Fingers press on the inside of a hard ABS loop on a pair of scissors, with up to 100 N when squeezing toward the thumb on the +x side, and this piece cushions them. Measured from the pivot axis, the loop's outside runs through (-11.5,22), (-23,32.5), (-29,52), (-23,75), (-2.5,89), (12,80), (11.5,70.5), (6.5,62), (0.5,44) and (2,28.5), its faces lie at z = ±(4.2 + 0.008y), and it can be recessed to suit the cushion as long as about 4 mm of ABS is left in each limb at mid-height. Two or three adult fingers need an opening at least 40 mm long and 16 mm wide across its middle; hands may be damp, the cushion must not peel or roll out, and 500,000 are made a year.

A thermoplastic elastomer of about 65 Shore A is soft enough to cushion, and as a second shot a grade made for ABS bonds to it without glue; the common grades made for polypropylene do not.

The bond is not left to hold alone. The recess is narrowest at mid-height and widens toward both faces, so the liner wraps round a ridge of the loop and cannot roll out sideways.

Thickness at mid-height follows the load. It is 1.3 mm on the +x side, where the squeeze bends the limb and the ABS is needed most, about 1.5 mm on the far side, and up to 2.3 mm at the end near the pivot. That leaves an opening about 47 mm long and 19 mm across its middle.

From this waist the hole flares to both faces, so no hard edge meets the fingers. It ends in a flat land 0.7 to 0.9 mm wide, where the mould shuts.

The part in FreeCAD (millimetres):

```python
"""Finger liner."""

import math
import FreeCAD as App
import Part
from FreeCAD import Vector

BOSS_H = 4.2  # half the thickness at the pivot
TAPER = 0.008  # the handles thicken toward the loops
RELIEF = 0.2  # the parting lies this far above z = 0
CROWN = [(0, 0), (0.3, 0.07), (0.6, 0.22), (0.85, 0.5), (0.97, 0.8), (1, 1)]  # the finger hole's section: (share of the height, share of the way from waist to mouth)
FINGER_LINER = [(-11.5, 29, -13, 35.5, 2.3), (-18, 32, -18, 37.5, 2.3), (-23, 39.5, -21, 43, 1.5), (-25.5, 50.5, -22.5, 52, 1.5),
                (-24.5, 61.5, -21, 62, 1.5), (-20, 72, -17, 71.5, 1.5), (-12, 80.5, -10, 78.5, 1.8), (-1.5, 84.5, -2, 81.5, 2),
                (5.5, 82.5, 3.5, 80, 2), (8.5, 76, 6, 75, 1.5), (7, 68, 4, 68.5, 1.5), (2.5, 61.5, 0, 62.5, 1.3),
                (-1.5, 53.5, -4, 54.5, 1.3), (-3, 45, -6, 46, 1.3), (-3.5, 37, -7, 40.5, 1.3), (-6, 31, -9.5, 36.5, 2)]
RIDGE = [(0, 0), (0.6, 0.15), (0.85, 0.85), (1.05, 1)]  # its section: (share of the height, share of the way from crest to rim)
LINER_LAND = 0.6  # at least this much is flat, where the second mould shuts


def inset(rows, depths):
    """The points of a closed outline, each moved inward by its depth."""
    points, moved = [Vector(*row[:2]) for row in rows], []
    for k, (point, depth) in enumerate(zip(points, depths)):
        a, b = (point - points[k - 1]).normalize(), (points[(k + 1) % len(points)] - point).normalize()
        mitre = (a + b) * (1 / (1 + a.dot(b)))
        moved.append(point + Vector(mitre.y, -mitre.x) * depth)
    return moved


def lifted(points, rise):
    """Points raised to a share of the way from the parting to the upper face (1) or the lower (-1)."""
    return [Vector(p.x, p.y, RELIEF + rise * (BOSS_H + TAPER * p.y) - abs(rise) * RELIEF) for p in points]


def section(rows, points, rise):
    """A section at one height: one closed spline."""
    knots = [0.0]
    for a, b in zip(rows, rows[1:] + rows[:1]):
        knots.append(knots[-1] + math.dist(a[:2], b[:2]))
    curve = Part.BSplineCurve()
    curve.interpolate(Points=lifted(points, rise), PeriodicFlag=True, Parameters=knots)
    return Part.Wire([curve.toShape()])


def seat(rim):
    """The room that a liner and its finger hole take in a handle; it narrows to a broad ridge at the parting."""
    mouth, waist = [Vector(*row[:2]) for row in rim], [Vector(*row[2:4]) for row in rim]
    crest = [b + (a - b).normalize() * row[4] for a, b, row in zip(mouth, waist, rim)]
    levels = [(-rise, share) for rise, share in RIDGE[:0:-1]] + RIDGE
    sections = [section(rim, [a + (b - a) * share for a, b in zip(crest, mouth)], rise) for rise, share in levels]
    return Part.makeLoft(sections, True, True)


def finger_hole(rim):
    """The hole flares out from its waist to a land on both faces."""
    waist, mouth = [Vector(*row[2:4]) for row in rim], inset(rim, [LINER_LAND] * len(rim))
    upper, lower = [
        Part.makeLoft(
            [section(rim, [a + (b - a) * share for a, b in zip(waist, mouth)], side * rise) for rise, share in CROWN],
            True, False, False, 8
        )
        for side in (1.01, -1.01)
    ]
    return upper.fuse(lower)


def handle_slab():
    """The space between the handle's upper and lower faces."""
    length = 100
    near, far = BOSS_H, BOSS_H + TAPER * length
    outline = Part.makePolygon([
        Vector(-50, 0, -near), Vector(-50, length, -far), Vector(-50, length, far), Vector(-50, 0, near), Vector(-50, 0, -near)
    ])
    return Part.Face(outline).extrude(Vector(100, 0, 0))


rim = FINGER_LINER

result = seat(rim).common(handle_slab()).cut(finger_hole(rim))
Part.show(result)
```
